- Parts stainless tube of 4 to 32 mm, with walls of 0.7 to 3 mm, by rolling round it under pressure. No chips; the groove must close on itself.
- Datum: its own axis.
- Turns on a fixed steel axle, Ø4.96.
- Runs between two milled faces 6.0 mm apart. The bosses behind them have a radius of 5.6 mm and must not touch the tube.
- With the tool closed, two Ø10.6 rollers have their axes 14.5 mm in front of this axis and 5.8 mm to either side. They must not touch the edge.
- Radial force 690 N in use, 1,800 N from an over-strong hand.
- Changed by the fitter when blunt.
- 10,000 a year for new tools.

The rollers cap the radius at √(14.5² + 5.8²) − 5.3 = 10.3 mm. I take 9.8, which leaves 0.5 mm.

- The hub's radius is 6.1 mm, so the edge stands 3.7 mm beyond it and gets through a 3 mm wall.
- The double bevel is about 40° in all and wedges the metal aside. It ends in a 2.2 mm web, with a 0.5 mm radius where this joins the hub.
- The hub is 5.94 mm wide. Side play of 0.06 mm keeps the edge on one track.
- The bore is 5.0 mm. On the axle, 1,800 N gives 1,800 / (4.96 × 5.94) = 61 MPa.

The wheel is turned from M2 high-speed steel, hardened to about 62 HRC, ground on bore, faces and bevels, and coated with titanium nitride against wear. An ordinary coating goes on at 400 to 500 °C; M2 is tempered at about 550 °C and stays hard. O1 tool steel at 60 HRC has been tempered at only about 200 °C. The coating would leave it near 50 HRC, some 10 HRC short and too soft for an edge that parts stainless tube. Hardness must still be checked after coating.

CAD program (CadQuery, mm):

```python
"""Cutting wheel, of M2 high-speed steel: it stays hard when coated with titanium nitride."""

import cadquery as cq

WHEEL_D = 19.6
WHEEL_HUB_D = 12.2
WHEEL_WEB_D = 13.6
WHEEL_WEB_T = 2.2
WHEEL_ROOT_R, EDGE_BREAK = 0.5, 0.4
WHEEL_W, WHEEL_BORE = 5.94, 5

wheel = (
    cq.Workplane("XZ")
    .moveTo(WHEEL_BORE / 2, 0)
    .lineTo(WHEEL_D / 2, 0)
    .lineTo(WHEEL_WEB_D / 2, WHEEL_WEB_T / 2)
    .lineTo(WHEEL_HUB_D / 2 + WHEEL_ROOT_R, WHEEL_WEB_T / 2)
    .tangentArcPoint((-WHEEL_ROOT_R, WHEEL_ROOT_R))
    .lineTo(WHEEL_HUB_D / 2, WHEEL_W / 2 - EDGE_BREAK)
    .lineTo(WHEEL_HUB_D / 2 - EDGE_BREAK, WHEEL_W / 2)
    .lineTo(WHEEL_BORE / 2, WHEEL_W / 2)
    .close()
    .revolve(360, (0, 0, 0), (0, 1, 0))
    .mirror("XY", union=True)
)

result = wheel
```
